100,000 front halves a year are needed for a toy drone's camera case. Datum: the case's centre, which lies on its tilt axis along x; y forward, z up.

- The back half meets you at y = 5. There it is 34 wide and 33 high, with 2.5 corner radii and a 1.1 wall. It has nothing to line the halves up, so you must.
- The camera board, 28 x 27, has its front face at y = 2. Two 1.7 x 6 tapping screws come from behind through the back half and the board, at (x, z) = (11, -10.5) and (-11, 10.5), and reach y = 5.9. They hold all three together.
- The lens is 7 across up to y = 9.8, then 4.4 across up to y = 12.2. Protect it from scratches.
- A black ring, 24.9 outside, 9.2 inside and 2.5 high, will be cemented round the lens on your front face.
- The case swings inside a yoke: stay within 20.9 of the tilt axis.

It must look like a serious camera in silver.

This is a visible shell with bosses, so it is moulded in ABS and painted silver. It parts at the seam and needs no slide.

The front face is at y = 11, with the back half's 1.1 mm wall continued. Round the lens stands a raised eye, 9 mm across and 2.5 mm high. The lens ends 1.3 mm inside it, so a flat surface can't scratch the glass. The eye's bore is 4.6 mm at the back and widens by 3° a side toward the front.

A bezel, 27.5 mm across and 3 mm high, leaves a 25 mm recess for the black ring. Its outer corner lies √(14² + 13.75²) = 19.6 mm from the tilt axis, inside the 20.9 mm allowed.

Two 3.5 mm bosses come down to y = 2 and clamp the board against the back half. Each screw bites for 3.9 mm. Eight small ribs reach 1.4 mm past the seam, about 0.15 mm inside the back's wall: 0.1 mm of play, and the rest from draft. They line up the halves, so two diagonal screws are enough.

The model, in CadQuery:

```python
"""Camera front."""

import cadquery as cq
from math import radians, tan

DRAFT, RIB_DRAFT = 1, 0.6
PLAY = 0.1  # a side, between mouldings
PILOT_D = 1.35
BOSS_D = 3.5
CASE_W, CASE_H, CASE_CORNER = 34, 33, 2.5
CASE_DEPTH, CASE_SPLIT, CASE_WALL = 22, 5, 1.1
BEZEL_D, BEZEL_H, HOOD_D, EYE_D, EYE_BORE, EYE_H = 27.5, 3, 25, 9, 4.6, 2.5
CAMERA_BOARD_Y = 1
CAMERA_SCREWS = [(11, 10.5), (-11, -10.5)]
FORWARD = cq.Plane((0, 0, 0), (1, 0, 0), (0, 1, 0))  # heights along y; its own y points down


def both_sides(x, y):
    return [(-x, y), (x, y)]


def corners(x, y):
    return both_sides(x, y) + both_sides(x, -y)


def posts(points, d, tip, root, draft=DRAFT):
    """Round bosses or holes of diameter d at the height tip, which widen toward root by their draft."""
    height = abs(tip - root)
    radii = (d / 2 + height * tan(radians(draft)), d / 2)
    cone = cq.Solid.makeCone(*(radii if root < tip else radii[::-1]), height)
    return (
        cq.Workplane(FORWARD)
        .workplane(offset=min(tip, root))
        .pushPoints(points)
        .eachpoint(lambda place: cone.moved(place), True)
    )


def case_half(end, depth=0):
    """The camera case from its seam to the front face at y = end, depth under its surface."""
    outline = (
        cq.Sketch()
        .rect(CASE_W - 2 * depth, CASE_H - 2 * depth)
        .vertices()
        .fillet(CASE_CORNER - depth)
    )
    return (
        cq.Workplane(FORWARD)
        .workplane(offset=CASE_SPLIT)
        .placeSketch(outline)
        .extrude(end - CASE_SPLIT - depth, taper=DRAFT)
        .faces(">Y")
        .edges()
        .fillet(1.5 - depth)
    )


face, board = CASE_DEPTH / 2, CAMERA_BOARD_Y + 1
front = (
    case_half(face)
    .cut(case_half(face, CASE_WALL))
    .union(posts([(0, 0)], BEZEL_D, face + BEZEL_H, face))
    .cut(posts([(0, 0)], HOOD_D, face, face + BEZEL_H))
    .union(posts([(0, 0)], EYE_D, face + EYE_H, face))
    .cut(posts([(0, 0)], EYE_BORE, face - CASE_WALL, face + EYE_H, 3))
)
front = front.edges().filter(lambda e: abs(e.Center().y - face - EYE_H) < 0.01).chamfer(0.6)

pilots = (
    cq.Workplane(FORWARD)
    .workplane(offset=board)
    .pushPoints(CAMERA_SCREWS)
    .circle(PILOT_D / 2)
    .extrude(face - CASE_WALL - 0.3 - board)
)
front = front.union(posts(CAMERA_SCREWS, BOSS_D, board, face - CASE_WALL)).cut(pilots)

for start, inset in ((CASE_SPLIT, CASE_WALL / 2), (CASE_SPLIT - 1.4, CASE_WALL + PLAY)):  # ribs that locate the back
    reach = 2.8 - inset
    ribs = (
        cq.Workplane("XZ", origin=(0, face - CASE_WALL / 2, 0))
        .pushPoints(corners(CASE_W / 2 - inset - reach / 2, CASE_H / 6))
        .rect(reach, CASE_WALL + 0.3)
        .pushPoints(corners(CASE_W / 6, CASE_H / 2 - inset - reach / 2))
        .rect(CASE_WALL + 0.3, reach)
        .extrude(face - CASE_WALL / 2 - start, taper=RIB_DRAFT)
    )
    front = front.union(ribs)

result = front
```
